The force on a valve's rotor is set once, at the factory, by compressing a spring of 20 N/mm to 70 N, and this part does the compressing. It works in a 7/16-28 thread that runs 8.5 mm deep from the front face of a small housing; the spring, 9.8 mm across outside and 6.8 inside, should end about 6.7 mm below that face, with some travel left either way for its tolerance. Nothing may stand out at the front, where technicians grip the housing. Each year 2,000 are fitted, in ovens at up to 150 °C.

One turn of this thread moves 0.907 mm, or 18 N, so a quarter turn sets the force within about 5 N. That is fine enough for a plain screw, turned from 303 stainless.

It is 5.5 mm long. At the nominal setting its front lies 1.2 mm below the housing's face, and 1.8 mm of thread remains ahead of it for a weak spring. A stiff spring needs it further out: one 10% over its rate, an ordinary tolerance, reaches 70 N after 3.2 mm instead of 3.5. A screw of 6.5 mm, with only 0.2 mm left at the front, would then stand out by 0.1 mm; this one stays 0.9 mm below the face. The shorter length still leaves 0.75 mm of metal under the drilled hole's point.

The inner end is flat and solid. Its 0.6 mm chamfer leaves a face of 9.9 mm, just wider than the spring.

A 4 mm hexagon, 3 mm deep, is broached into the outer end. The hole drilled before it is 4.1 mm wide and 4 deep, so the broach cuts only the corners and has room for its chips. Nothing but the spring's load and thread friction locks the setting.

The part in FreeCAD (millimetres):

```python
"""Adjusting screw. Z runs from its inner end, which bears on the spring, toward the housing's front face."""

import math

import FreeCAD as App
import Part
from FreeCAD import Vector

UN_7_16_28 = (11.11, 0.907, 10.2)
BREAK = 0.3
ADJUST_L = 5.5  # stays below the housing's face even with a stiff spring
ADJUST_KEY = 4
ADJUST_KEY_L = 3
ADJUST_PILOT_L = 4
Z_AXIS = Vector(0, 0, 1)


def half_section(outside, inside=()):
    """The section of a turned piece; both outlines run toward +Z."""
    inside = list(inside) or [(0, outside[0][1]), (0, outside[-1][1])]
    points = [Vector(d / 2, 0, z) for d, z in [*outside, *inside[::-1]]]
    return Part.Face(Part.makePolygon(points + points[:1]))


def barrel(d, z0, z1, edge=BREAK):
    """The outline of a cylinder with both edges chamfered; a negative edge makes it a bore."""
    return [(d - 2 * edge, z0), (d, z0 + abs(edge)), (d, z1 - abs(edge)), (d - 2 * edge, z1)]


def point_length(d, angle=118):
    return d / 2 / math.tan(math.radians(angle / 2))


def stepped_hole(*steps):
    """What a hole takes away below z = 0: (diameter, depth) from the mouth down."""
    outline = [(d, -depth) for d, depth in steps[::-1]]
    inside = [(0, outline[0][1]), (0, 0)] if outline[0][0] else [(0, 0)]
    return half_section(outline, inside).revolve(Vector(0, 0, 0), Z_AXIS, 360)


def drilled_hole(d, depth, lead_in):
    return stepped_hole((d + 2 * lead_in, 0), (d, lead_in), (d, depth), (0, depth + point_length(d, 140)))


ADJUST_OUTSIDE, ADJUST_PILOT_D = barrel(UN_7_16_28[0], 0, ADJUST_L, 0.6), ADJUST_KEY + 0.1

screw = half_section(ADJUST_OUTSIDE).revolve(Vector(0, 0, 0), Z_AXIS, 360)
pilot = drilled_hole(ADJUST_PILOT_D, ADJUST_PILOT_L, 0.4)
screw = screw.cut(pilot.translated(Vector(0, 0, ADJUST_L)))

key_r = (ADJUST_KEY + 0.05) / 2 / math.cos(math.pi / 6)
corners = [
    Vector(key_r * math.cos(i * math.pi / 3), key_r * math.sin(i * math.pi / 3), ADJUST_L)
    for i in range(6)
]
key = Part.Face(Part.makePolygon(corners + corners[:1])).extrude(Vector(0, 0, -ADJUST_KEY_L))
screw = screw.cut(key)

result = screw
Part.show(result)
```
